- A walking machine's thigh is a ladder of two parallel steel rails. This cross-piece joins them near the knee and keeps them from bending in opposite directions.
- Datum: the knee pin's axis, on the rails' centre line; distances run back toward the hip.
- Rails: steel box section, 70 mm high, with their inner faces 156 mm apart. The cross-piece sits about 120 mm from the datum.
- Room: when the leg is fully folded, the shank swings up between the rails. Its upper face is then 14 mm below the centre line at 95 mm from the datum, and lower farther back.
- Load: side force on the foot twists the thigh. The torsion in this piece is estimated at 1 kN m, either way, and is still to be tested.
- Outdoors, with mud and stones.
- Six a year.

Torsion rules here, so the section must be closed; a channel or flat bar of this size would simply twist. I choose S355 box section, 50 x 40 x 4 mm, sawn square to 156 mm and welded between the rails.

The wall's middle line encloses 46 x 36 = 1,656 mm², so 1 kN m gives 1,000,000 / (2 x 1,656 x 4) = 75 MPa of shear. The steel yields at about 205 MPa in shear. The margin is wanted for the welds, because the load reverses at each step.

The folded shank limits the height. With the 50 mm side along the thigh, the piece is only 40 mm high. Set 10 mm above the rails' centre line, it reaches 10 mm below it and stays clear of the shank. Plain ends suit the flat rails, and no holes weaken it.

The part in build123d (millimetres):

```python
"""Knee rung."""

import math
from typing import NamedTuple
from build123d import *

BOTH = (-1, 1)


class Tube(NamedTuple):
    """A sawn box section along X, centred; w across Y, h across Z. Both ends lean by slant."""
    w: float
    h: float
    wall: float
    length: float
    bores: tuple = ()
    r: float = 0
    slant: float = 0


RAIL_Y = 98
RAIL_W = 40
KNEE_RUNG = Tube(50, 40, 4, 2 * RAIL_Y - RAIL_W, r=6)


def drill(bores):
    """Sinks the holes into the part that is being built; a twist drill leaves its point."""
    for b in bores:
        steps = [(b.tap / 2, -1), (b.tap / 2, b.thread), (b.d / 2, b.thread)] if b.tap else [(b.d / 2, -1)]
        if b.sink:
            steps = [(b.sink / 2 + 1, -1), (b.d / 2, (b.sink - b.d) / 2)]
        tip = b.depth + (0 if b.flat else 0.3 * b.d)
        plane = Plane(origin=b.at, z_dir=b.along)
        with BuildSketch(Plane(origin=b.at, x_dir=plane.x_dir, z_dir=-plane.y_dir)) as half:
            Polygon((0, -1), *steps, (b.d / 2, b.depth), (0, tip), align=None)
        revolve(half.sketch, Axis(b.at, b.along), mode=Mode.SUBTRACT)


tube = KNEE_RUNG

lean = math.tan(math.radians(tube.slant))
with BuildPart() as part:
    with BuildSketch(Plane.YZ):
        for inset, mode in ((0, Mode.ADD), (tube.wall, Mode.SUBTRACT)):
            if tube.r > inset:
                RectangleRounded(tube.w - 2 * inset, tube.h - 2 * inset, tube.r - inset, mode=mode)
            else:
                Rectangle(tube.w - 2 * inset, tube.h - 2 * inset, mode=mode)
    extrude(amount=tube.length / 2 + abs(lean) * tube.h, both=True)
    for s in BOTH if lean else ():
        split(bisect_by=Plane(origin=(s * tube.length / 2, 0, 0), z_dir=(-s, 0, s * lean)))
    drill(tube.bores)

result = part.part
```
